The flat reducer in our robot's wrist has no input bearing of its own. A belt pulls sideways on its input shaft with up to 100 N, so the shaft needs support just behind the reducer. Measure from the reducer's back face, outward positive. The reducer is 70 mm across, with a 32 mm bore in that face and twelve M3 clearance holes on a 64 mm circle. The same twelve screws hold it to the arm and may pass through your part. Its spinning input begins 5 mm inside the bore. The bearing is 12 × 24 × 6 mm and belongs from −4 to +2 mm; its outer ring must slide in by hand and be stopped outward. The belt wheel turns from 4 mm out, and the belt itself runs across your part from 4.5 to 13.5 mm. The shaft's far end already runs in a small bearing inside the reducer, from −24.5 to −19.5 mm. The shaft must run true to the reducer. Quantity: 1,000 yearly.

There are only 4 mm between reducer and belt wheel, so the part is a 3 mm disc, 74 mm across, with the bearing sunk into the reducer's bore. A spigot of 31.96 mm enters that bore by 4 mm and centres the disc, ending 1 mm short of the spinning input.

The bearing's seat lies inside the spigot, with 4 mm of wall round it. Spigot and seat are turned in one chucking, so they share an axis and the shaft runs true. The seat is 24.01 mm, which lets the outer ring slide. A lip 1 mm thick, with a 21 mm opening, stops the ring outward and leaves the shaft free.

The twelve reducer screws hold the disc as well. They are countersunk, because the belt passes 1.5 mm above the face and any raised head would catch it.

The load is small. The belt runs outside the bearing, which raises its 100 N to about 150 N there: 150/(24 × 6) = 1 MPa in the seat. Aluminium 6061-T6 is strong enough, light at the arm's end, and quick to turn.

The model, in CadQuery:

```python
"""Bearing plate. z = 0 lies 9.5 mm inside the reducer's back face, and z points into the reducer: 3 mm outward of that face is z = -12.5."""

import cadquery as cq

LEAD = 0.5  # lead-in chamfer
SLIP = 0.04  # a pilot's clearance, off the shaft
FLOAT = 0.01
CLEAR = {3: 3.4, 4: 4.5, 5: 5.5, 6: 6.6, 8: 9, 10: 11, 16: 18}

BELT_BEARING = (12, 24, 6)  # 6901
START, CASE_START, END = -12.5, -9.5, -5.5
SHOULDER = -11.5
FLARE = 0.3
SCREW = 3
COUNTERSINK = 2.24 * SCREW

rim = 74 / 2
pilot = (32 - SLIP) / 2
bore = 21 / 2
seat = (BELT_BEARING[1] + FLOAT) / 2

profile = [
    (rim - LEAD, START),
    (rim, START + LEAD),
    (rim, CASE_START - LEAD),
    (rim - LEAD, CASE_START),
    (pilot, CASE_START),
    (pilot, END - LEAD),
    (pilot - LEAD, END),
    (seat + FLARE, END),
    (seat, END - FLARE),
    (seat, SHOULDER),
    (bore + FLARE, SHOULDER),
    (bore, SHOULDER - FLARE),
    (bore, START + FLARE),
    (bore + FLARE, START),
]

result = (
    cq.Workplane("XZ")
    .polyline(profile)
    .close()
    .revolve(360, (0, 0), (0, 1))
    .faces("<Z")
    .workplane(origin=(0, 0, START))
    .polarArray(64 / 2, 15, 360, 12)
    .cskHole(CLEAR[SCREW], COUNTERSINK, 90)
)
```
